Background: two of these beams, front and rear, carry the table's cross rails in a small milling machine. One pattern should serve both places; four are made a year.

Datum: middle of the rail's seat, x along the rail, z up.
- Above: a size 20 rail, 20 wide and 420 long, with seven M5 screws 60 apart. It must be held straight.
- Below: carriages at x = ±190 with tops at z = -15, each with four M5 threads at ±16 in x and ±18 in y.
- A spine 56 wide lies under the middle, top at z = -15. It is screwed from below with M5 at x = ±20, and locates the front beam on two 4 mm dowels at x = ±22, y = 9. The rear beam has only the one at x = -22, and swivels on it until its rail is parallel to the front one.
- Each end carries a 3 mm stop plate with M4 button screws; frame posts pass at x = ±219.5.
- The front beam also carries two limit sensor brackets, with M3 at x = ±183 and ±196, z = -8 on the front faces of its ends, and a scale's line driver, with M3 at x = -124 and -64, z = -10 on its back. Cable clips take M4 at x = ±90, y = 0 from below and, on the rear beam's back, at x = -102, z = -7.5.
- Load: 60 N of table and 27 N of cutting at mid-span. The cutting load should bend beam and rail less than 10 microns.
- Dry chips.

Bending decides the material. Beam and rail side by side have about 16,000 mm⁴, so 27 N over the 380 mm span gives 27 × 380³ / (48 × 210,000 × 16,000) = 9 microns with pinned ends. An aluminium beam would give 13. I take C45, 15 thick and 25 wide.

Each end widens to a pad 71 × 48 mm that covers its carriage. The pad's screws sit at y = ±18, outside the rail, so they can be tightened with the rail in place. Their counterbores are 5.5 deep and hide the heads.

A shoulder 2.5 high runs along the middle 272 mm, and small plates on the opposite edge push the rail against it. That edge stands 0.1 back from the rail, so the plates press on the rail and not on the beam. Seat and shoulder are milled in one set-up.

At 426 long the beam stays inside the posts with stops and screw heads fitted. The dowel holes are a free fit, so the beam lifts off.

The model, in CadQuery:

```python
"""X beam. About the middle of its rail's seat; a pad at each end sits on a Y carriage."""

import cadquery as cq

SIDES = (-1, 1)
CLEAR = {3: 3.4, 4: 4.5, 5: 5.5, 6: 6.6, 8: 9}  # ISO 273 medium
SINK = {3: 6, 4: 8, 5: 9.5, 6: 11}  # counterbores for ISO 4762 heads
TAPPED = {3: 9, 4: 11, 5: 15, 6: 14, 8: 16}  # usual depth of a blind tapped hole
DOWEL_FREE = 4.02
DOWEL_DEPTH = 7
NIP = 0.1  # a rail or bearing stands so far proud of its seat, so that its plate presses on it
RAIL_W = 20
RAIL_PITCH = 60
CARRIAGE_L = 48
CARRIAGE_HOLES = [(a * 18, b * 16) for a in SIDES for b in SIDES]
BEAM_W, BEAM_T, SHOULDER = 25, 15, 2.5
PUSH_PITCH = 20
PUSH_DROP = 5
SHEET = 2
Y_RAIL_X = 190
X_STROKE = 200
X_RAIL_L = 420
X_BEAM_L = 426
PAD_FROM = 142
PAD_R = 6  # where a pad meets its beam
SPINE_BOLT_X = 20
X_BEAM_SINK = 5.5
SADDLE_DOWELS = [(s * 22, 9) for s in SIDES]  # under an X beam
X_CARRIAGE_X = 70
TRIP = 0.5
X_STOP_PITCH = 12
X_BRACKET = (40, 20, 18, SHEET)
SLOT_AT = 13
Y_SLOT_PITCH = 13
X_SENSOR_OUT = 5  # an X sensor takes the outer of two places on its bracket
X_BRACKET_X = X_CARRIAGE_X + (CARRIAGE_L + X_STROKE) / 2 + TRIP - X_SENSOR_OUT
BOX_PITCH = 60
BOX_ON = (-94, BEAM_W - RAIL_W / 2, -10)
BEAM_CLIP_X = 90
LOOP_CLIP = (-102, BEAM_W - RAIL_W / 2, -BEAM_T / 2)  # behind the rear X beam


def row(count, pitch):
    """Evenly spaced places about 0."""
    return [(k - (count - 1) / 2) * pitch for k in range(count)]


def rail_holes(length):
    return row(length // RAIL_PITCH, RAIL_PITCH)


def holes(seat, points, d, depth):
    """Pins to cut, sunk into the work from a seat that faces out of it."""
    return seat.pushPoints(points).circle(d / 2).extrude(-depth)


def tapped(seat, points, thread):
    return holes(seat, points, thread, TAPPED[thread])


X_PUSH = rail_holes(X_RAIL_L)[1:-1]
PAD_HOLES = [(s * Y_RAIL_X + y, x) for s in SIDES for x, y in CARRIAGE_HOLES]

pads = (
    cq.Workplane("XY")
    .rarray(X_BEAM_L / 2 + PAD_FROM, 1, 2, 1)
    .rect(X_BEAM_L / 2 - PAD_FROM, CARRIAGE_L)
    .extrude(-BEAM_T)
)
shoulder = (
    cq.Workplane("XY")
    .center(0, BEAM_W / 2)
    .rect(2 * (PAD_FROM - PAD_R), BEAM_W - RAIL_W)
    .extrude(SHOULDER)
)
piece = (
    cq.Workplane("XY")
    .center(0, (BEAM_W - RAIL_W + NIP) / 2)
    .rect(X_BEAM_L, BEAM_W - NIP)
    .extrude(-BEAM_T)
    .union(pads)
    .edges("|Z")
    .filter(lambda e: abs(e.Center().y) < RAIL_W)
    .fillet(PAD_R)
    .union(shoulder)
)

# from above
piece = (
    piece.copyWorkplane(cq.Workplane("XY"))
    .pushPoints([(x, 0) for x in rail_holes(X_RAIL_L)] + [(s * SPINE_BOLT_X, 0) for s in SIDES])
    .hole(5)
    .copyWorkplane(cq.Workplane("XY"))
    .pushPoints(PAD_HOLES)
    .cboreHole(CLEAR[5], SINK[5], X_BEAM_SINK)
)

# from the front
push_seat = cq.Workplane("XZ", origin=(0, -RAIL_W / 2, -PUSH_DROP))
piece = piece.cut(tapped(push_seat, [(x + a, 0) for x in X_PUSH for a in row(2, PUSH_PITCH)], 4))
bracket_seat = cq.Workplane("XZ", origin=(0, -CARRIAGE_L / 2, X_BRACKET[1] - BEAM_T - SLOT_AT))
piece = piece.cut(tapped(bracket_seat, [(s * X_BRACKET_X + a, 0) for s in SIDES for a in row(2, Y_SLOT_PITCH)], 3))

# from the back
piece = piece.cut(tapped(cq.Workplane("ZX", origin=LOOP_CLIP), [(0, 0)], 4))
piece = piece.cut(tapped(cq.Workplane("ZX", origin=BOX_ON), [(0, x) for x in row(2, BOX_PITCH)], 3))

# from the ends
for s in SIDES:
    end = cq.Workplane(cq.Plane((s * X_BEAM_L / 2, 0, -BEAM_T / 2), (0, 1, 0), (s, 0, 0)))
    piece = piece.cut(tapped(end, [(y, 0) for y in row(2, X_STOP_PITCH)], 4))

# from below
below = cq.Plane((0, 0, -BEAM_T), (0, 1, 0), (0, 0, -1))
piece = piece.cut(tapped(cq.Workplane(below), [(0, s * BEAM_CLIP_X) for s in SIDES], 4))
piece = piece.cut(holes(cq.Workplane(below), [(y, x) for x, y in SADDLE_DOWELS], DOWEL_FREE, DOWEL_DEPTH))

result = piece
```
